The motor of a laboratory shaker stands beside the main shaft, in an open notch of a 10 mm aluminium chassis. This part hangs the motor from the chassis and lets the fitter set the belt's tension.

- Motor: 42 mm in diameter, 45 mm long, 0.25 kg, shaft downward. Its face lies level with the chassis' underside.
- On that face are a centring boss, 16 mm in diameter and 2 mm high, and four M3 threads, 6 mm deep, on a 15 mm radius at 45° to the notch's sides.
- The notch is 48 mm wide and ends in a half-round centred on the motor.
- Two M4 threads in the chassis lie 33 mm to either side of the motor's axis, square to the line between the shafts.
- The shafts are 89 mm apart. An elastic 3 mm round belt, about 318 mm long when fitted, pulls them together. Its length must be adjustable by about 4 mm either way.
- 600 a year, in a dry space.

A flat plate under the chassis does the whole job, so it is laser-cut from 3 mm S235, tumbled and zinc-plated, with no bend.

It measures 82 x 42 mm. That bridges the 48 mm notch and leaves 17 mm lying on the chassis at each side, where the two M4 screws hold it.

Their holes are slots, 4.5 mm wide, that let the plate move 2 mm either way along the line between the shafts. Both straight runs of the belt change with the distance, so 2 mm alters its length by about 4 mm. The motor has 3 mm of room in the notch and keeps 1 mm at the end of the slots.

A 16.3 mm hole centres the motor by its boss, which stays below the plate's 3 mm thickness. With that thickness, M3 x 8 screws enter the motor by 5 mm and do not reach the bottom of its 6 mm threads.

The model, in CadQuery:

```python
"""Motor plate."""

import cadquery as cq

CLEAR = {2: 2.4, 3: 3.4, 4: 4.5, 5: 5.5, 6: 6.6, 10: 10.5}  # clearance holes by thread

MOTOR_D = 42
MOTOR_BOSS = 16
MOTOR_PLATE_T, MOTOR_PLATE_SLOTS = 3, [(-33, 0), (33, 0)]

result = (
    cq.Workplane("XY")
    .rect(82, MOTOR_D)
    .extrude(MOTOR_PLATE_T)
    .edges("|Z")
    .fillet(4)
    .cut(cq.Workplane("XY").circle(MOTOR_BOSS / 2 + 0.15).extrude(MOTOR_PLATE_T))
    .cut(
        cq.Workplane("XY")
        .polarArray(15, 45, 360, 4)
        .circle(CLEAR[3] / 2)
        .extrude(MOTOR_PLATE_T)
    )
    .cut(  # to tension the belt
        cq.Workplane("XY")
        .pushPoints(MOTOR_PLATE_SLOTS)
        .slot2D(4 + CLEAR[4], CLEAR[4], 90)
        .extrude(MOTOR_PLATE_T)
    )
)
```
